We need the end plate that carries the fixed bearing of a fast ball-screw axis. It closes the end of a milled channel under a laser weld.

Measure from the screw's axis and its shoulder (z = 0, motor side minus).
- The channel's end face is at z = 4. It is 90 mm wide, 62 inside, and its underside lies 54 mm below the axis. T-slots 11 mm deep run in the outer sides, 12.5 to 32.5 and 57.5 to 77.5 mm above the underside.
- A steel sealing band, 68 wide, runs 32.6 mm above the axis and is clamped down with M3 screws at x = ±18, z = -10.5.
- Bearing pair 12 × 28 × 16, from z = -16 to 0; a spigot of about 1.8 mm and a shim clamp it from behind.
- Coupling housing behind, 70 mm square about the axis: four M5 on a 70 mm circle, on the square's diagonals.

Thrust peaks at 1.8 kN. A 6.4 kg motor hangs 250 mm behind the plate. Quantity: one a year.

The plate is 90 mm wide like the channel and 86.6 mm high, so its top edge is level with the band, which lies flat on it. It is 22 mm thick: 18 for the bearings, shim and spigot, and 4 for the shoulder. I mill it from 6061 plate, with outline, dowel holes and bearing seat in one set-up, because the screw must run parallel to the channel.

Screws into the channel's end must miss the T-slots. Solid metal lies 6.5 and 45 mm above the underside, so four M5 go there at x = ±38.5, their heads sunk 12 mm to clear the housing.

All four lie below the axis, so the plate tends to tip. Peak thrust gives 1.8 kN × 54 mm = 97 N m and the motor adds 16; the upper screws take about 1.2 kN each, or 87 MPa. Two reamed 4 mm holes level with the axis take dowels, which fix the bearing sideways.

The part in build123d (millimetres):

```python
"""Feed head plate."""

import math
from collections import namedtuple
from build123d import *

UP = (0, 0, 1)
FRONT = (0, -1, 0)
CUT = Mode.SUBTRACT
ROOT_HALF = math.sqrt(0.5)
CLEARANCE = {3: 3.4, 4: 4.5, 5: 5.5, 6: 6.6, 8: 9, 12: 13.5}
TAP_DRILL = {3: 2.5, 4: 3.3, 5: 4.2, 6: 5, 8: 6.8, 12: 10.2}
PITCH = {3: 0.5, 4: 0.7, 5: 0.8, 6: 1, 8: 1.25, 12: 1.75}
COUNTERBORE = {4: 7.5, 5: 9.5, 6: 11, 8: 13.75}
Bore = namedtuple("Bore", "at along d depth through thread thread_depth head sink fine reamed", defaults=(True, 0, 0, 0, 0, 0, False))  # fine: a pitch other than the coarse one
DOWEL_D, DOWEL_L = 4, 20  # ISO 2338, m6


def clear(m, points, along, depth, sink=0):
    """Through holes for screws of size m, counterbored to the depth sink."""
    return [Bore(p, along, CLEARANCE[m], depth, head=COUNTERBORE[m] if sink else 0, sink=sink) for p in points]


def tapped(m, points, along, depth, through=0):
    """Threads of this depth: blind, or with the core drilled through a piece so thick."""
    return [Bore(p, along, TAP_DRILL[m], through or depth + 2.5 * PITCH[m], bool(through), m, depth) for p in points]


def reamed(points, along, through=0, d=DOWEL_D):
    """H7 holes for dowels: blind for half a dowel, or through a piece so thick."""
    return [Bore(p, along, d, through or DOWEL_L / 2 + 1, bool(through), reamed=True) for p in points]


def grid(xs, ys, zs):
    """Every combination of the given x, y and z; each is a number or several."""
    xs, ys, zs = (v if isinstance(v, (list, tuple)) else [v] for v in (xs, ys, zs))
    return [(x, y, z) for x in xs for y in ys for z in zs]


def pair(half, middle=0):
    return [middle - half, middle + half]


def frame(origin, z, x=None):
    return Plane(origin, x_dir=x, z_dir=z).location


FIXED_D = 28
HEAD_BACK = -18
HEAD_FACE = 4
SHOULDER_D = 23
TAIL_T = 15
HEAD_T = HEAD_FACE - HEAD_BACK
LEAD_IN = 0.5
Coupling = namedtuple("Coupling", "d hub star deep window")  # deep, window: its room in the housing
SIZE_14 = Coupling(30, 11, 13, 54, 38)
Drive = namedtuple("Drive", "flange pilot circle shaft shaft_l screw ear relief housing housing_w plate_t plate_r coupling")
SMALL = Drive(flange=60, pilot=50, circle=70, shaft=14, shaft_l=30, screw=5, ear=6, relief=240, housing=60, housing_w=60, plate_t=14, plate_r=4, coupling=SIZE_14)


def tie_points(drive, z):
    half = drive.circle / 2 * ROOT_HALF
    return grid(pair(half), pair(half), z)


BODY_W = 90
BODY_H = 86
AXIS_Z = 54
END_SCREW_Y, END_SCREW_Z = 38.5, [6.5, 45]
COVER_SCREW = 18
COVER_END = TAIL_T / 2
TAPE_T = 0.6
BAND_Z = BODY_H + TAPE_T
END_ROWS = [z - AXIS_Z for z in END_SCREW_Z]
FEED_PLATE_Y = (-AXIS_Z, BAND_Z - AXIS_Z)
PLATE_DOWELS = (pair(END_SCREW_Y), 0)
FEED_HEAD_SCREWS = clear(5, grid(pair(END_SCREW_Y), END_ROWS, HEAD_BACK), UP, HEAD_T, 12)
FEED_HEAD_HOLES = (FEED_HEAD_SCREWS + tapped(5, tie_points(SMALL, HEAD_BACK), UP, 13, HEAD_T) + reamed(grid(*PLATE_DOWELS, HEAD_BACK), UP, HEAD_T)
                   + tapped(3, grid(pair(COVER_SCREW), FEED_PLATE_Y[1], HEAD_BACK + COVER_END), FRONT, 8))


def block(xs, ys, zs, mode=Mode.ADD):
    """A rectangular boss or cut between these limits."""
    with Locations((min(xs), min(ys), min(zs))):
        Box(*(max(v) - min(v) for v in (xs, ys, zs)), align=Align.MIN, mode=mode)


def rounds(*steps, at=Location(), mode=Mode.ADD):
    """Coaxial bosses or bores, each (diameter, from, to)."""
    for d, low, high in steps:
        with Locations(at * Pos(0, 0, (low + high) / 2)):
            Cylinder(d / 2, abs(high - low), mode=mode)


def turned(points, mode=Mode.ADD):
    """A half section (radius, z), revolved about z."""
    with BuildSketch(Plane.XZ) as half:
        with BuildLine():
            Polyline(*points, close=True)
        make_face()
    revolve(half.sketch, Axis.Z, mode=mode)


def seat(d, mouth, floor):
    """A bore on the z axis with a lead-in chamfer at its mouth."""
    turned([(0, mouth), (d / 2 + LEAD_IN, mouth), (d / 2, mouth + math.copysign(LEAD_IN, floor - mouth)), (d / 2, floor), (0, floor)], CUT)


def drill(holes):
    """Cuts holes with their threads and counterbores, one pattern for each size."""
    patterns = {}
    for hole in holes:
        for d, depth in ((hole.d, hole.depth), (hole.thread, hole.thread_depth), (hole.head, hole.sink)):
            if d:
                patterns.setdefault((d, depth), []).append(frame(hole.at, hole.along))
    for (d, depth), mouths in patterns.items():
        with Locations(*mouths):
            Cylinder(d / 2, depth, align=(Align.CENTER, Align.CENTER, Align.MIN), mode=CUT)


width = BODY_W
ys = FEED_PLATE_Y
holes = FEED_HEAD_HOLES

with BuildPart() as end:
    block(pair(width / 2), ys, (HEAD_BACK, HEAD_FACE))
    rounds((SHOULDER_D, HEAD_BACK, HEAD_FACE), mode=CUT)
    seat(FIXED_D, HEAD_BACK, 0)  # H7
    drill(holes)

result = end.part
```
